In a small outrunner motor the magnets spin outside the coils. This ring holds them and closes their magnetic circuit. Heights are from the motor's mounting face.

- Fourteen arc magnets, 0.25 g each and 1.3 mm thick, are bonded inside it at heights 5.5 to 11.5. Their outer faces lie 12.475 mm from the axis.
- The aluminium bell above has a spigot of 25.04 mm js7, which enters from the top, and a shoulder at height 13.3, 27.9 mm across. The joint passes 0.125 N m, also at -10 °C.
- The fixed base below ends at height 5.0.
- Speed 27,000 rpm.
- Exposed to damp grass and grit.
- Needed: 8,000 a year.

It has to carry flux, so it is steel; plain S235 will do, because the field in the ring stands still relative to it. It is turned from tube and coated against rust.

The bore is 25 mm JS7. On the spigot that gives 0.02 to 0.06 mm of press, and it leaves 0.025 mm all round for the magnets' adhesive.

The outside is 27.9 mm, flush with the bell. The wall is then 1.45 mm, and the flux in it is estimated at about 1.5 T, to be tested. Spinning adds little stress: at 27,000 rpm the ring's own weight gives 11 MPa and the magnets' pull about 5 more.

It runs from 5.3 to 13.3 mm: 0.3 mm clear of the base, past the magnets' lower ends, and up against the bell's shoulder. A 0.2 mm chamfer inside the top edge leads the spigot in, and another breaks the lower outer edge.

CAD program (CadQuery, mm):

```python
"""Flux ring."""

import cadquery as cq

MOTOR_D = 27.9
RING_Z = 5.3
RING_TOP = 13.3
RING_BORE = 25

inside, outside = RING_BORE / 2, MOTOR_D / 2

result = (
    cq.Workplane("XZ")
    .polyline([
        (inside, RING_Z),
        (outside - 0.2, RING_Z),
        (outside, RING_Z + 0.2),
        (outside, RING_TOP),
        (inside + 0.2, RING_TOP),
        (inside, RING_TOP - 0.2),
    ])
    .close()
    .revolve(360, (0, 0, 0), (0, 1, 0))
)
```
